Water must not follow the power cable into a servo motor. The round cable leaves through the front wall of a plastic cap that is lowered onto the housing. Distances are forward from the cap's centre; heights are above the housing.
- Cable: 7 mm across, axis 5.7 mm high, parallel to the housing.
- Below: a flat rubber gasket, top at 1.15 mm once squeezed, reaching 12.3 mm forward.
- Cap wall: from 7.7 to about 9.8 mm, with a round-topped notch of radius 4.1 mm about the cable's axis, open downward.
- Behind the wall, the cap's cable clamp begins at 6.3 mm. That clamp takes pull and twist.
- The seal must not slip out through the wall.
- IP65, up to 98 °C; 50,000 a year.

The cap comes down from above, so the seal needs a round top for the notch and a flat sole for the gasket. I compression-mould it in nitrile, parted round the sole's edge, so no parting line crosses a sealing face.

The hole is 7 mm, like the cable. The neck round it has a radius of 4.3 mm, against the notch's 4.1 mm, so the cap squeezes its 0.8 mm wall by 0.2 mm onto the jacket. Under the cable the sole is about 1 mm thick.

Two shapes hold it lengthwise. Inside the wall, a heel 1.4 mm long has square shoulders that cannot pass the round notch. Outside, a collar with a radius of 5.1 mm starts at 10.2 mm and ends level with the gasket, at 12.3 mm. The legs spread by 0.1 mm a side toward the sole, which lets the part leave its mould.

The part in CadQuery (millimetres):

```python
"""Power grommet."""

import cadquery as cq

gasket_room = 1.15
cap_wall = 1.4
ferrule_l = 2
ferrule_play = 0.12
grip_rib_t = 0.9
heel_l = 1.4
power_base_h = 3.7
power_h = 11.3
power_room = [(0, -9.3, 2.3, 4.8), (power_base_h + 2, -8.4, 2.2, 4.7), (power_h - cap_wall, -7.8, 2.1, 4.3)]  # height, rear, front, half width
grip_l = ferrule_l + 2 * (ferrule_play + grip_rib_t)  # two ribs with the ferrule between them, from the room's front to the grommet
power_grip_x = power_room[0][2] + grip_l / 2
power_cable_d, power_cable_h = 7, 5.7
power_neck, power_collar = (power_grip_x + grip_l / 2, 10.2, 4.3), (10.2, 12.3, 5.1)  # from, to, radius
power_heel = (power_neck[0], power_neck[0] + heel_l, 4.3, 9.6)  # from, to, half width, height


def arch(start, end, r, height, floor):
    """A round-topped block along the lead; its legs spread for draft."""
    return (
        cq.Workplane("YZ")
        .workplane(offset=start)
        .moveTo(r, height)
        .threePointArc((0, height + r), (-r, height))
        .lineTo(-r - 0.1, floor)
        .lineTo(r + 0.1, floor)
        .close()
        .extrude(end - start)
    )


def heel_block(start, end, half, height, floor):
    return (
        cq.Workplane("XY", origin=((start + end) / 2, 0, floor))
        .rect(end - start, 2 * half)
        .extrude(height - floor, taper=0.6)
    )


neck = power_neck
collar = power_collar
heel = power_heel
cable_d = power_cable_d
cable_h = power_cable_h

cable = cq.Workplane("YZ").center(0, cable_h).circle(cable_d / 2).extrude(collar[1])

result = (
    arch(*neck, cable_h, gasket_room)
    .union(arch(*collar, cable_h, gasket_room))
    .union(heel_block(*heel, gasket_room))
    .cut(cable)
)
```
